Pressure has to get from a port in the side of a pump's water duct up to a small dial gauge. Take the crossing of the port's level axis and the gauge's upright axis as datum. The port's mouth is 20 mm away. It is 11 mm in bore for 6 mm of depth, then steps down to 9.5. The gauge has a G1/8 stud 8 mm long, and its shoulder must rest 40 mm up. At right angles to the port, 14 mm to the left as one looks from the datum toward the port, a post for a 4.2 mm tapping screw ends 2 mm below the datum. Clean water, 8 bar; 20,000 a year. Assembly must need no sealing tape.

I mould the elbow in PP-GF30 with two straight cores that meet at the corner, each slightly tapered.

Toward the port it ends in an 8 mm spigot behind a shoulder. An O-ring of 7.5 x 2 is caught between that shoulder and the port's step. The gap between spigot and bore is 1.5 mm, so it is squeezed by a quarter. The joint just plugs in. Pressure pushes it out with 0.8 × π/4 × 11² = 76 N, which a foot 4 mm thick passes to the screw.

The gauge's thread is moulded in a cup 18 mm across, which leaves 4 mm of wall round it. Under the thread is a pocket for a 4 x 2 O-ring. When the gauge's shoulder lands at 40 mm, the stud's end has closed the pocket to 1.5 mm. The seal therefore doesn't depend on how hard the gauge is tightened.

CAD program (OpenSCAD, mm):

```openscad
// Gauge elbow. Plugs into the duct's port on an O-ring; its foot is screwed to the post. The gauge's G1/8 stud bottoms on another O-ring

$fn = 96;

G18 = 9.73;
GAUGE_AT = [-18, 50];
PORT_Y = 30;
EAR = 14;
PLATE_T = 4;
SLOPE = 0.01;
GAUGE_H = 40;
ELBOW_L = GAUGE_AT[1] - PORT_Y;

half = PLATE_T / 2;
edge = PLATE_T / 2 - 6 * SLOPE;
eps = 0.01;

// The arc that rounds corner b between a and c, on a counterclockwise outline.
function arc(a, b, c, r, steps = 24) =
    let (
        u = (a - b) / norm(a - b),
        v = (c - b) / norm(c - b),
        centre = b + (u + v) * r / abs(u[0] * v[1] - u[1] * v[0]),
        from = atan2(-u[1], -u[0]) - 90,
        to = atan2(v[1], v[0]) - 90
    )
    [for (i = [0 : steps])
        let (t = from + (to - from) * i / steps)
        centre + r * [cos(t), sin(t)]];

// Revolves a half section of [r, z] corners.
module turned(corners) {
    rotate_extrude() polygon(corners);
}

// A round hole, d across at z0, narrowing by the draft toward z1.
module peg(d, z0, z1, draft) {
    h = abs(z1 - z0);
    translate([0, 0, z0])
        mirror([0, 0, z1 < z0 ? 1 : 0])
            translate([0, 0, -eps])
                cylinder(h = h + 2 * eps,
                         r1 = d / 2 + eps * tan(draft),
                         r2 = d / 2 - (h + eps) * tan(draft));
}

// A rectangle with round corners.
module rounded(length, width, radius) {
    offset(r = radius)
        square([length - 2 * radius, width - 2 * radius], center = true);
}

module elbow_bores() {
    turned([
        [0, -2.2], [1.9, -2.2], [2.2, GAUGE_H - 9.5],
        [4.2, GAUGE_H - 9.5], [4.2, GAUGE_H - 8.1],
        [G18 / 2, GAUGE_H - 8.1], [G18 / 2, GAUGE_H + eps], [0, GAUGE_H + eps]
    ]);
    rotate([90, 0, 0]) peg(3.8, ELBOW_L + 9, 0, 0.6);
}

module foot() {
    intersection() {
        rotate([90, 0, 90])
            linear_extrude(2 * EAR)
                polygon([[-6, -edge], [0, -half], [6, -edge],
                         [6, edge], [0, half], [-6, edge]]);
        translate([0, 0, -half - eps])
            linear_extrude(PLATE_T + 2 * eps)
                rounded(2 * EAR + 10, 10, 4.9);
    }
}

module elbow() {
    difference() {
        union() {
            foot();
            turned(concat(
                [[0, -6]],
                arc([0, -6], [5.8, -5.8], [5.8, GAUGE_H - 15], 2),
                [[5.8, GAUGE_H - 15], [9, GAUGE_H - 10], [9, GAUGE_H], [0, GAUGE_H]]
            ));
            rotate([90, 0, 0])
                turned(concat(
                    [[0, 0], [5.65, 0], [5.4, ELBOW_L + 3], [4, ELBOW_L + 3]],
                    arc([4, ELBOW_L + 3], [3.94, ELBOW_L + 9], [0, ELBOW_L + 9], 0.5),
                    [[0, ELBOW_L + 9]]
                ));
        }
        translate([EAR, 0, 0]) peg(4.6, -half, half, 1);
        elbow_bores();
    }
}

elbow();
```
